- Seals the door of an electronics box against dust and washing down, IP65.
- The door and the frame behind it are 720 × 517 mm.
- Eight M6 screws hold the door, all 21 mm in from the edges: one in each corner and one in the middle of each side.
- At each screw a threaded insert stands out of the frame with a head 13 mm across and 4 mm high. The door comes to rest on these heads.
- The opening should stay as large as possible, for work on the electronics.
- Opened for service, so the seal must recover.
- Three a year.

The insert heads fix the closed gap at 4 mm. Foam 6 mm thick is then squeezed by a third, the same at every screw however hard it is tightened. A closed-cell grade keeps water out and springs back after the door has been open.

I cut it in one piece from sheet, so there are no butt joints to leak. At three a year a knife along the outline is enough.

The screws lie inside the sealed band, so foam must pass on both sides of them. Round each insert is a 14 mm hole, and the band is 42 mm wide there, which leaves 14 mm of foam either way. The upright sides keep that width throughout, which takes in the corner screws. Top and bottom narrow to 22 mm between screws and widen to 42 only at the middle one, which gives the opening 20 mm more height at each edge.

The part in CadQuery (millimetres):

```python
"""Door gasket, drawn flat: x = 0 is its middle, and y = 0 lies 175 mm above its top edge. The heights in BOX_Z run along y."""

import cadquery as cq


def both(points):
    """The points and their mirror images across x = 0."""
    return [*points, *((-x, *rest) for x, *rest in reversed(points))]


BOX_HALF = 360
BOX_Z = (-692, -175)
DOOR_RIM = 22
DOOR_EAR = 42
DOOR_EAR_HALF = 25
GASKET_T = 6
DOOR_SCREWS = [(x, z) for x in (21 - BOX_HALF, 0, BOX_HALF - 21) for z in (BOX_Z[0] + 21, BOX_Z[1] - 21)] + both([(BOX_HALF - 21, sum(BOX_Z) / 2)])
RIVET_NUT_HEAD = 13

thickness = GASKET_T
hole_d = RIVET_NUT_HEAD + 1

(low, top), x = BOX_Z, BOX_HALF - DOOR_EAR
window = (
    cq.Workplane("XY")
    .polyline(both([
        (DOOR_EAR_HALF, low + DOOR_EAR),
        (2 * DOOR_EAR_HALF, low + DOOR_RIM),
        (x, low + DOOR_RIM),
        (x, top - DOOR_RIM),
        (2 * DOOR_EAR_HALF, top - DOOR_RIM),
        (DOOR_EAR_HALF, top - DOOR_EAR),
    ]))
    .close()
    .extrude(thickness)
    .edges("|Z")
    .fillet(6)
)

result = (
    cq.Workplane("XY")
    .moveTo(0, (low + top) / 2)
    .rect(2 * BOX_HALF, top - low)
    .pushPoints(DOOR_SCREWS)
    .circle(hole_d / 2)
    .extrude(thickness)
    .cut(window)
)
```
